Ground coffee leaves our grinder's burrs at the rim and has to be swept round to an outlet in the cup's wall. Design the rotor that does it. Heights are from the motor's face.

The shaft is an 8 mm hexagon above a 15 mm shoulder; with its shim, the seat is at 0.8. The lower burr, 54 mm across, lies on the rotor with its underside at 7.0, and a nut clamps the stack, so the rotor sets the burr's height. The cup's floor is at 3.5 and its bore is 62.6 to 63 mm. A ledge with a soft ring on it starts at 18.9. The upper burr, also 54 mm, comes down inside the cup. The outlet spans heights 4 to 16. A shaft seal in the floor, at heights 0 to 3, needs a 16 mm running surface. It turns at 700 rpm in dry, abrasive powder. 20,000 a year.

The rotor is clamped under the burr, so it must not creep or wear quickly. I choose nylon with 30% glass, moulded in one piece.

A disc 61.8 mm across and 3 mm thick closes the space under the burr. It runs 0.5 mm above the cup's floor and about 0.4 mm from the wall, to leave powder little room below. Fine grounds still pass that gap, but the space holds less than 2 cm³ of them, and the seal keeps them from the motor. Its hub is 16 mm across for the seal and reaches down to the seat at 0.8. That makes 6.2 mm between shim and burr; the moulding's spread can be taken up by the shim. The seal's lip is a little tighter than the hub and could catch on a sharp lower edge on its way in, so the edge has a chamfer 0.5 mm wide and about 1 mm high. It ends just under 1.8, and the lip runs on the full hub from 2.2 up. The hub's foot is still 15 mm across, as wide as the shoulder.

Three vanes stand at the rim, 3.5 mm wide. They start 0.4 mm outside the burrs and end about 0.7 mm from the wall, so they pass both burrs and sweep the whole ring. They rise to 17.9, past the outlet's top and 1 mm under the ledge. The hexagon is 8.2 mm, an easy fit on the shaft.

The model, in CadQuery:

```python
"""Impeller."""

import math

import cadquery as cq

DRAFT = 0.6
CUP_R = 31.5
LEDGE = 18.9
BURR_D = 54
BURR_Z = 15
LOWER_BURR = 8
HEX = 8
SHOULDER = 0.5
SHIM = 0.3
CHAMFER_W = 0.5
CHAMFER_H = 1

seat = BURR_Z - LOWER_BURR

disc = cq.Workplane("XY", origin=(0, 0, seat - 3)).circle(CUP_R - 0.6).extrude(3)

# "YX" faces down, so the hub narrows towards the shoulder
hub = (
    cq.Workplane("YX", origin=(0, 0, seat - 3))
    .circle(16 / 2)
    .extrude(seat - 3 - SHOULDER - SHIM, taper=DRAFT)
)

# a cone trims the hub's lower edge, to lead it through the seal's lip
lead_in = cq.Solid.makeCone(
    16 / 2 - CHAMFER_W,
    16 / 2 + 3 * CHAMFER_W,
    4 * CHAMFER_H,
    cq.Vector(0, 0, SHOULDER + SHIM),
)
hub = hub.intersect(cq.Workplane("XY").add(lead_in))

inner, outer = BURR_D / 2 + 0.4, CUP_R - 0.8
vane = (
    cq.Workplane("XY", origin=(0, 0, seat))
    .center((inner + outer) / 2, 0)
    .rect(outer - inner, 3.5)
    .extrude(LEDGE - 1 - seat, taper=DRAFT)
)

body = disc.union(hub)
for turn in (0, 120, 240):
    body = body.union(vane.rotate((0, 0, 0), (0, 0, 1), turn))

# HEX is measured over the flats, polygon() over the corners
bore = cq.Workplane("XY").polygon(6, (HEX + 0.2) / math.cos(math.pi / 6)).extrude(seat)

result = body.cut(bore)
```
